We need the back half of the visible skin round a robot's neck, one piece a year. Measure from the neck's tilt axis, which runs fore and aft through the neck's centre. Above, the head's round collar is 86 mm across, starts 48.5 mm up and turns 60° each way. Below, a frame has its floor 24 mm under the axis and side walls 51 mm out; the neck tilts 15° to each side between them. The walls' top edges rise toward the back, from 20 mm above the axis beside the neck's centre to 33 mm at 25 mm behind it. The front half meets this one on the upright plane through the centre, and its locating lip, 1.25 mm thick, lies 2.25 mm inside the outer surface. On that plane the neck's core has two lugs, 6 mm thick, with 3.4 mm holes 31 mm to each side and 25 up. The skin carries no load beyond handling, but it is seen from close by and must come off for service.

The lower edge is what needs care. I end it 12 mm below the axis, where the sleeve is about 44 mm out on its wider side. At 15° of tilt that corner drops to 12 cos 15° + 44 sin 15° = 23 mm, just 1 mm above the level of the frame's floor, so I go no lower.

Sideways the frame's walls set the width. At 6 mm behind the centre, a side wall's top edge is 51 mm out and 23 up. At 15° of tilt that edge lies 51 cos 15° - 23 sin 15° = 43.3 mm from the sleeve's own middle, about 35 up. If the section 16 mm up were 44 mm out on each side, the sleeve would be 43.1 mm out at that edge. The printer's tolerance and the paint can use up that 0.2 mm, and then the sleeve rubs. So I make that section 43 mm out on each side. The sleeve is then 42.6 mm out at the edge, which leaves 0.7 mm. I ask the front half's designer for the same section, since a wider one would leave a step at the seam and its lip wouldn't go into this half.

The top ends at 47.5, so the head turns over a 1 mm gap, and its section there is an 86 mm circle to match the collar. One side draws in more than the other toward the bottom.

The wall is 2 mm, which leaves 0.25 mm of play over the front half's lip. Two 10 mm bosses reach in to the lugs. Screw heads sit at the bottom of them, on 3 mm of material, and the screws pass through the lugs into the front half.

One curved shell suits printing in PA12 powder. Since people look at it closely, it is sanded and painted.

CAD program (CadQuery, mm):

```python
"""Neck sleeve rear."""

import math
import cadquery as cq

NECK_Z = 1302
HEAD_Z = 1350
WALL = 2  # panels
SEAM = 0.3
WEB = 6  # the web that two half panels are screwed to
END_PLAY = 0.5
CLEARANCE = {2.9: (3.4, 6.4)}  # hole, counterbore
NECK_ROWS = [(-16, -28, 43, -41, 42, 2.8), (-2, -38, 44, -42, 43, 2.4), (16, -43, 43, -43, 43, 2.1), (48, -43, 43, -43, 43, 2)]  # 43 to each side from 16 up, to pass the frame's walls at full tilt
FAR = 400


def turned(deg):
    return math.cos(math.radians(deg)), math.sin(math.radians(deg))


def eased(rows, count):
    """Rows at even steps, on curves that pass through the given ones without overshoot."""
    steps = [math.hypot(b[0] - a[0], max(abs(v - u) for u, v in zip(a[1:5], b[1:5]))) for a, b in zip(rows, rows[1:])]
    rates = [[(v - u) / h for u, v in zip(a, b)] for a, b, h in zip(rows, rows[1:], steps)]
    slopes = [rates[0], *([2 * p * q / (p + q) if p * q > 0 else 0 for p, q in zip(a, b)] for a, b in zip(rates, rates[1:])), rates[-1]]
    out = []
    for i in range(count):
        s, k = i * sum(steps) / (count - 1), 0
        while k < len(steps) - 1 and s > steps[k]:
            s, k = s - steps[k], k + 1
        t, h = s / steps[k], steps[k]
        out.append([(1 + 2 * t) * (1 - t) ** 2 * a + t * (1 - t) ** 2 * h * p + t * t * (3 - 2 * t) * b + t * t * (t - 1) * h * q for a, b, p, q in zip(rows[k], rows[k + 1], slopes[k], slopes[k + 1])])
    return out


def skin(rows, inset=0, around=20, along=14):
    """The solid inside a skin, inset by a wall. At its open ends a panel's inside runs past."""
    net = []
    for z, x0, x1, y0, y1, n in eased(rows, along):
        ring = []
        for k in range(around):
            c, s = turned(360 * (k + 0.5) / around + 90)
            full = (abs(c) ** n + abs(s) ** n) ** (-1 / n)
            ring.append(cq.Vector((x0 + x1 + (x1 - x0) * full * c) / 2, (y0 + y1 + (y1 - y0) * full * s) / 2, z))
        net.append(ring)
    wires = []
    for i, ring in enumerate(net):
        below, above, points = net[max(i - 1, 0)], net[min(i + 1, along - 1)], []
        for k, point in enumerate(ring):
            normal = (ring[(k + 1) % around] - ring[k - 1]).cross(above[k] - below[k]).normalized()
            moved = point - normal * inset
            if i in (0, along - 1):
                moved = cq.Vector(moved.x, moved.y, point.z + (-0.2 if i == 0 else 0.2) * inset)
            points.append(moved)
        edge = cq.Edge.makeSpline(points, periodic=True, parameters=[float(k) for k in range(around + 1)])
        wires.append(cq.Wire.assembleEdges([edge]))
    return cq.Workplane(obj=cq.Solid.makeLoft(wires))


NECK_SCREWS = [(-31, 25), (31, 25)]  # x, z
FLOOR = 3  # under the head of a panel screw


def neck_form(inset):
    return skin(NECK_ROWS, inset, around=22, along=12)


def rods(d, y):
    """Rods on the screws' axes, from y toward the rear."""
    return cq.Workplane("XZ", origin=(0, y, 0)).pushPoints(NECK_SCREWS).circle(d / 2).extrude(-FAR)


low, high = -12, HEAD_Z - NECK_Z - END_PLAY
hole, head = CLEARANCE[2.9]

# the rear half of the neck, between its ends
rear = (
    cq.Workplane("XY")
    .box(2 * FAR, FAR, high - low, centered=(True, False, False))
    .translate((0, SEAM / 2, low))
)
sleeve = neck_form(0).intersect(rear)

# hollow, with bosses that reach the link's web
sleeve = sleeve.cut(neck_form(WALL).cut(rods(10, WEB / 2)))

# counterbored clearance holes for the panel screws
sleeve = sleeve.cut(rods(hole, WEB / 2)).cut(rods(head, WEB / 2 + FLOOR))

result = sleeve
```
